At 6000 rpm and up to 0.2 N m, this piece breaks up about 46 g of soil in 184 ml of water inside a round pot of 77 mm bore. It sits on a 6 mm shaft with two flats 5 mm across and 0.8 mm high, whose shoulder lies 5 mm above the pot's floor, and an M3 screw with a 9 mm washer clamps it from above; a seal ring 10 mm across turns below it, up to 3.4 mm above the floor. Grit, salts and acid soil wash over it, and three a year are needed.

Soil settles, so something has to sweep close to the floor, while a second edge higher up keeps the mix turning over. I make both from one strip, 10 mm wide: one wing bends down 2 mm and ends 3 mm above the floor, the other rises 6 mm. The flat middle is 24 mm long and clears the seal ring.

Stainless 304 stands the wet salts. At 0.91 mm the strip is slightly thicker than the flats are high, so the washer clamps the blade and not the shaft's end. The bore is 6.15 mm with flats 5.15 apart, cut by laser, so the drive doesn't rely on friction alone.

The wings reach 22 and 20 mm and are nearly equal in length. Their unbalance of about 0.0016 kg mm makes 0.6 N at full speed, which needs no balancing.

The part in build123d (millimetres):

```python
"""Blade. One wing is bent up and one down; the lower one stands 3 mm over the pot's floor.
The flat middle's underside, on the shaft's shoulder, is z = 0, 5 mm over that floor."""

from build123d import *

FOIL = 0.91
THIN = 1.9
SHEET = 3.04
THICK = 4.76
BEND_R = {FOIL: 1, THIN: 2, SHEET: 4, THICK: 6}  # inner radius for each thickness
MIXER_SHAFT = 6
MIXER_FLATS = 5
BLADE_R = 22
Z = Vector(0, 0, 1)


def outline(points, plane=Plane.XY, radii=()):
    """A polygon as a sketch; radii are (corner, radius)."""
    with BuildSketch(plane) as shape:
        Polygon(*points, align=None)
        for corner, r in radii:
            fillet(shape.vertices().sort_by_distance(Vector(corner))[0], r)
    return shape.sketch


def prism(points, plane, span, radii=(), mode=Mode.ADD):
    """A polygon, extruded between two heights above its plane."""
    extrude(outline(points, plane.offset(span[0]), radii), amount=span[1] - span[0], dir=plane.z_dir, mode=mode)


def beside(line, t):
    """The line that runs t to the left of this one."""
    line = [Vector(p) for p in line]
    left = [Z.cross(b - a).normalized() for a, b in zip(line, line[1:])]
    return [p + (m + n) * (t / (1 + m.dot(n))) for p, m, n in zip(line, left[:1] + left, left + left[-1:])]


def fold(face, t, plane, span, radii=None, mode=Mode.ADD):
    """Bent sheet: face is the line of one face in section, and the metal lies to its left."""
    face, back, bends = beside(face, 0), beside(face, t), []
    for k, r in enumerate(radii or [BEND_R[t]] * (len(face) - 2), 1):
        inner, outer = (back, face) if (face[k] - face[k - 1]).cross(face[k + 1] - face[k]).Z > 0 else (face, back)
        bends += [(inner[k], r), (outer[k], r + t)]
    prism([(p.X, p.Y) for p in face + back[::-1]], plane, span, bends, mode)


def flat_bore(d, across, plane, depth):
    """A bore with two flats, for such a shaft."""
    with BuildSketch(plane) as bore:
        Circle(d / 2)
        Rectangle(across, 2 * d, mode=Mode.INTERSECT)
    extrude(bore.sketch, amount=depth, both=True, mode=Mode.SUBTRACT)


knee, wide = 12, 5
with BuildPart() as blade:
    fold([(-BLADE_R, -2), (-knee, 0), (knee, 0), (BLADE_R - 2, 6)], FOIL, Plane.YZ, (-wide, wide))
    flat_bore(MIXER_SHAFT + 0.15, MIXER_FLATS + 0.15, Plane.XY, 2)

result = blade.part
```
